A small motor on the upright front of a press brake's tank drives a shaft above it by toothed belt. This plate carries the motor and lets the belt be tensioned. 300 a year.

Datum: the motor's axis at its shaft shoulder; u along the shaft outward, v up.

- Tank pad: flat, u −155 to 0, v ±100, with M8 threads at u −140 and −15, v ±85.
- Motor: 6 kg, on feet with 7 mm holes at u −45 and −135, v ±56. The feet reach to v ±65.8.
- Belt: pulls up with about 160 N. The motor must move 8 mm up and down.
- Belt guard: two M6 screws at u 54, v ±20. Its stay: two at u 60, v 52 and 88. Both must follow the motor.
- M8 screw heads are 13 mm wide.

Motor and guard have to move together when the belt is tensioned, so one plate carries both. It slides on the tank's pad and reaches 71 mm past it to hold the guard and its stay.

Four upright slots, 9 x 25 mm, let the M8 screws shift by 8.5 mm either way. Even at a slot's end, a screw head stays 4 mm clear of the motor's feet.

There are no holes under the feet. Screws from behind would have their heads between plate and pad, so M6 studs are welded to the front instead, and the back stays flat.

The loads are small, a 6 kg motor and 160 N of belt pull. The 6.35 mm of thickness serve the threads: an M6 screw finds six turns in the plate, and the guard needs no nuts behind it.

It is S235, for the studs' sake. A laser cuts outline and slots, and the four M6 holes are drilled and tapped.

CAD program (OpenSCAD, mm):

```openscad
// Depth motor slide. The motor stands on z = 0; the slots tension the belt.
// x is the brief's u; y points down, so y = -v.

$fn = 96;
eps = 0.01;

SIDES = [-1, 1];
DEPTH_SLIDE_T = 6.35;
DEPTH_SLIDE_BOLTS = [for (x = [-140, -15], s = SIDES) [x, s * 85]];
BELT_GUARD_X = 36;
BELT_GUARD_SCREWS = [18, 20];
STAY_SCREWS = [52, 88];
STAY_W = 24;

reach = BELT_GUARD_SCREWS[0];
half = BELT_GUARD_SCREWS[1];

module rectangle(us, vs, radius) {
    offset(r = radius) offset(delta = -radius)
        translate([us[0], vs[0]])
            square([us[1] - us[0], vs[1] - vs[0]]);
}

module oblong(length, width, centre = [0, 0], angle = 0) {
    translate(centre) rotate(angle)
        hull()
            for (s = SIDES)
                translate([s * (length - width) / 2, 0])
                    circle(d = width);
}

function span(size) = [-size / 2, size / 2];

module slide() {
    difference() {
        translate([0, 0, -DEPTH_SLIDE_T])
            linear_extrude(DEPTH_SLIDE_T)
                rectangle([-160, BELT_GUARD_X + 35], span(212), 10);

        translate([0, 0, -DEPTH_SLIDE_T - eps])
            linear_extrude(DEPTH_SLIDE_T + 2 * eps) {
                for (centre = DEPTH_SLIDE_BOLTS)
                    oblong(25, 9, centre, 90);
                for (s = SIDES)
                    translate([BELT_GUARD_X + reach, s * half])
                        circle(d = 6);
                for (up = STAY_SCREWS)
                    translate([BELT_GUARD_X + STAY_W, -up])
                        circle(d = 6);
            }
    }
}

slide();
```
